- Transmits a robot's wrist-bend drive along the inside of its forearm: 14 N m at peak, 3,200 rpm, both ways.
- All distances run from the wrist's rear face toward the elbow, in mm.
- Wrist end: a stub shaft Ø30 projects 33. It has a key 6 wide and 14 long, 1.5 proud, with its middle at 12. This joint is made on the bench and must not slip or slide.
- Elbow end: a male involute spline, module 1, 30 teeth, 20° pressure angle, Ø32 over the tips, from 515 to 543, with a cone on its tip. It is joined blind, when the wrist is pushed home.
- Inside: another shaft turns, with a coupling Ø24 from 40 to 82.
- Outside: the forearm's bore is Ø54 at the wrist and Ø44 at the elbow end.
- Dry, closed space. One for each robot, 400 a year.

Torque hardly matters here: over its plain length, 40 x 28, the tube sees 14,000 / 9,500 = 1.5 MPa. The space decides. A 28 bore clears the inner coupling by 2 mm all round, and Ø40 clears the Ø44 hole by 2. As a plain tube on end supports it would whirl at about 20,000 rpm, far above its 3,200.

I saw it 543 long from drawn C45 tube and turn only the ends.

At the wrist a Ø30 socket, 34 deep, fits over the stub. An open slot 20 long slides over the key, and two M6 set screws, square to it, stop the tube from creeping.

The elbow end has a 26 mm internal spline. Its mouth opens as a cone from 28 to 36, which catches the shaft's tip when nobody can see it. Behind the teeth a Ø33 relief, 10 wide, lets the cutter run out.

The part in CadQuery (millimetres):

```python
"""Drive tube of the wrist bend, J5.

It is drawn along z, which runs from the elbow toward the wrist. The wrist's rear face lies at z = 807,
so a distance in the brief is 807 - z.
"""

import math
import cadquery as cq

FOREARM_L = 970  # from the origin to the wrist's centre
LEAD = 0.5  # lead-in chamfers
PLAY = 0.04  # of a spigot in its seat, off the shaft
BACKLASH = 0.03  # off each tooth, in modules

LARGE_SET = (6, 6)
J5_SPLINE = (1, 30)
THIN_KEY = (6, 4, 14, 2.5)
JOINT_X = FOREARM_L - 163
TUBE_D, TUBE_BORE, TUBE_X, TAIL_D, SOCKET_L = 40, 28, (262, JOINT_X - 2), 30, 34
TUBE_SPLINE_L, TUBE_RELIEF = 26, (33, 10)


def polar(radius, degrees):
    return radius * math.cos(math.radians(degrees)), radius * math.sin(math.radians(degrees))


def spline_socket(module, teeth, start, length):
    """The room that involute teeth of 20 degrees slide into; the first stands on +x."""
    pitch = module * teeth / 2
    base, tip, root = pitch * math.cos(math.radians(20)), pitch + 1.25 * module, pitch - 1.1 * module

    def half(r):
        involute = [math.sqrt(max((q / base) ** 2 - 1, 0)) - math.acos(min(base / q, 1)) for q in (pitch, r)]
        return math.degrees((math.pi / 2 + BACKLASH) * module / 2 / pitch + involute[0] - involute[1])

    step = 360 / teeth
    outline = cq.Workplane("XY", origin=(0, 0, start)).moveTo(*polar(root, -half(root)))
    for k in range(teeth):
        middle = k * step
        if k:
            outline = outline.lineTo(*polar(root, middle - half(root)))
        outline = (
            outline
            .threePointArc(polar(pitch, middle - half(pitch)), polar(tip, middle - half(tip)))
            .lineTo(*polar(tip, middle + half(tip)))
            .threePointArc(polar(pitch, middle + half(pitch)), polar(root, middle + half(root)))
        )
    return outline.close().extrude(length)


TUBE_SETS = [(0, TUBE_X[1] - inward) for inward in (6, 16)]
RELIEF_X = (TUBE_X[0] + TUBE_SPLINE_L, TUBE_X[0] + TUBE_SPLINE_L + TUBE_RELIEF[1])
TUBE_SECTION = [
    (TUBE_D / 2 - 1, TUBE_X[0]),
    (TUBE_D / 2, TUBE_X[0] + 3),
    (TUBE_D / 2, TUBE_X[1] - LEAD),
    (TUBE_D / 2 - LEAD, TUBE_X[1]),
    (TAIL_D / 2 + LEAD, TUBE_X[1]),
    (TAIL_D / 2, TUBE_X[1] - LEAD),
    (TAIL_D / 2, TUBE_X[1] - SOCKET_L),
    (TUBE_BORE / 2, TUBE_X[1] - SOCKET_L),
    (TUBE_BORE / 2, TUBE_X[0] + 4),
    (TUBE_D / 2 - 2, TUBE_X[0]),
]
TUBE_SLOT_L = 20

# splined at the rear, keyed and clamped at the wrist
tube = cq.Workplane("XZ").polyline(TUBE_SECTION).close().revolve(360, (0, 0, 0), (0, 1, 0))

relief = cq.Workplane("XY", origin=(0, 0, RELIEF_X[0])).circle(TUBE_RELIEF[0] / 2).extrude(TUBE_RELIEF[1])
tube = tube.cut(relief)
tube = tube.cut(spline_socket(*J5_SPLINE, TUBE_X[0], TUBE_SPLINE_L))

key_slot = (
    cq.Workplane("YZ", origin=(0, 0, TUBE_X[1]))
    .slot2D(2 * TUBE_SLOT_L, THIN_KEY[0] + PLAY, 90)
    .extrude(TUBE_D)
)
tube = tube.cut(key_slot)

set_screw_holes = cq.Workplane("XZ").pushPoints(TUBE_SETS).circle(LARGE_SET[0] / 2).extrude(-(TUBE_D / 2 + 1))
tube = tube.cut(set_screw_holes)

result = tube
```
